- Closes the top of a drone's 2.2 kg battery and latches the battery into its well. Staff free it by hand, at no more than 15 N per side.
- Datum: the seam, where lid and case meet. The case there is 108 × 104 mm with a 1.6 mm wall.
- The cells reach 4 mm above the seam. A 3 mm foam pad on them must be squeezed by 1 mm.
- In the middle of each 104 mm side, the case has a channel 20 mm wide and 4 mm deep, closed toward the cells by a 1.3 mm wall that reaches up to the seam. Opposite it, the well has a ledge that faces down, 38 mm below the seam and 0.5 mm outside the case.
- The drone's shell covers everything lower than 28 mm below the seam.
- Beside the end walls the cells leave room 32 mm off centre at one end and 18.5 mm at the other.
- Flame-retardant; rain; 200 a year.

Moulding the latches in one piece with the lid saves springs and pins. PC-ABS V0 is tough enough to flex and meets the fire demand.

The lid is 8 mm high: 4 mm for the cells, 2 mm for the squeezed pad and a 2 mm roof. A rim reaches 2 mm into the case to locate it.

A tongue 18 mm wide hangs in each channel. It tapers from 2.6 mm at the root to about 1.8 mm at the bottom, which spreads the bending. Its barb stands out 1.9 mm and sits 0.2 mm under the ledge. A finger presses the tongue above the shell, about halfway down. I estimate 11 N, to be tested.

Four tabs hang into the free spaces between the cells and take screws through the case's end walls. Their 1.8 mm holes are drilled afterwards, which saves slides. Rim and screws alone would let rain in, so a bead of sealant closes the seam and a dab goes under each screw head.

The mould parts at the seam, with one slide for each tongue. The top has a 0.3 mm recess for a label.

The model, in CadQuery:

```python
"""Battery lid. Heights are those of the drone: the seam lies at z = 330."""

import math
import cadquery as cq

WALL = 1.6
GAP = 0.2
BATTERY_W = 108
BATTERY_L = 104
BATTERY_R = 5
BATTERY_SEAM = 330
BATTERY_TOP = 338
BATTERY_Z = 238
WELL_TOP = 296
WELL_PLAY = 0.5
TONGUE_W = 18
TONGUE_T = 1.8
TONGUE_NOSE = 5
CATCH_Z = 292
BARB = 1.9
CHANNEL, CHANNEL_WALL, KEY, KEY_X = (4, 20), 1.3, (6, 4.5), -18.5  # depth and width of the case's channel behind each tongue, and the wall round it; the case also has a keyway, which stays clear of the lid
CELL_ROWS = 18.5
LID_SCREW_X = {-1: 32, 1: CELL_ROWS}
LID_SCREW_Z = 325
LABEL_FIELD = (84, 46, 0.3)
DRAFT = 0.6


def both(points):
    """Points on the right side, each followed by its twin on the left."""
    return [(s * p[0], *p[1:]) for p in points for s in (1, -1)]


def panel(w, l, r):
    sketch = cq.Sketch().rect(w, l)
    return sketch.vertices().fillet(r).reset() if r else sketch


def pad(w, l, h, at=(0, 0, 0), r=0):
    return cq.Workplane("XY", origin=at).placeSketch(panel(w, l, r)).extrude(h)


def lean(depth):
    return depth * math.tan(math.radians(DRAFT))


def drafted(w, l, h, at, r=0):
    """A pad that narrows away from its seat: upward, or with a negative height downward."""
    less = lean(abs(h))
    far = panel(w - 2 * less, l - 2 * less, r and r - less).moved(cq.Location((0, 0, h)))
    return cq.Workplane("XY", origin=at).placeSketch(panel(w, l, r), far).loft(ruled=True)


def battery_grooves(grow=0):
    """The channel behind each tongue and the keyway, open at the foot; grown, the walls round them."""
    high = BATTERY_SEAM - BATTERY_Z
    grooves = drafted(KEY[0] + 2 * grow, 2 * (KEY[1] + grow), WELL_TOP + 1 + grow - BATTERY_Z, (KEY_X, BATTERY_L / 2 - WELL_PLAY, BATTERY_Z), 1.2 + grow)
    for at in both([(BATTERY_W / 2, 0, BATTERY_Z)]):
        grooves = grooves.union(drafted(2 * (CHANNEL[0] + lean(high) + grow), CHANNEL[1] + 2 * (lean(high) + grow), high, at, 1.5 + grow))
    return grooves


def lid_screw_places(end):
    return both([(LID_SCREW_X[end], end * BATTERY_L / 2, LID_SCREW_Z)])


def tongue_section(s):
    """A latch tongue hangs from the lid, flush with the case; a finger presses it halfway down."""
    catch = CATCH_Z - GAP
    side, less = BATTERY_W / 2, lean(BATTERY_SEAM - catch)
    flank, tip = side - less, catch - TONGUE_NOSE
    half = [(flank - TONGUE_T - less, BATTERY_SEAM), (flank - TONGUE_T + lean(TONGUE_NOSE), tip), (flank - 0.3, tip), (flank + BARB, catch - 0.8), (flank + BARB, catch), (flank, catch), (side, BATTERY_SEAM)]
    return [(s * x, z) for x, z in half]


def lid_moulding():
    lip, high, back = WALL + GAP, BATTERY_TOP - BATTERY_SEAM, (2 * (CHANNEL[0] + CHANNEL_WALL), CHANNEL[1] + 2 * CHANNEL_WALL)
    room = drafted(BATTERY_W - 2 * lip - 2, BATTERY_L - 2 * lip - 2, high, (0, 0, BATTERY_SEAM - 2), 2)
    for at in both([(BATTERY_W / 2, 0, BATTERY_TOP - 2)]):
        room = room.cut(drafted(*back, -high, at, 2))
    lid = (
        drafted(BATTERY_W, BATTERY_L, high, (0, 0, BATTERY_SEAM), BATTERY_R)
        .edges(">Z")
        .fillet(2.5)
        .cut(pad(*LABEL_FIELD, (0, 0, BATTERY_TOP - LABEL_FIELD[2]), 3))
        .union(pad(BATTERY_W - 2 * lip, BATTERY_L - 2 * lip, 2, (0, 0, BATTERY_SEAM - 2), BATTERY_R - lip))
        .cut(room)
        .cut(battery_grooves(CHANNEL_WALL + GAP))
    )
    for s in (1, -1):
        lid = lid.union(cq.Workplane("XZ").polyline(tongue_section(s)).close().extrude(TONGUE_W / 2, both=True))
        for x, y, z in lid_screw_places(s):
            lid = lid.union(drafted(5, 5.2, z - 2.5 - BATTERY_TOP, (x, y - s * (lip + 2.6), BATTERY_TOP - 1)))
    return lid


lid = lid_moulding()
for s in (1, -1):
    for place in lid_screw_places(s):
        lid = lid.cut(cq.Workplane("XZ", origin=place).circle(1.8 / 2).extrude(s * 8))

result = lid
```
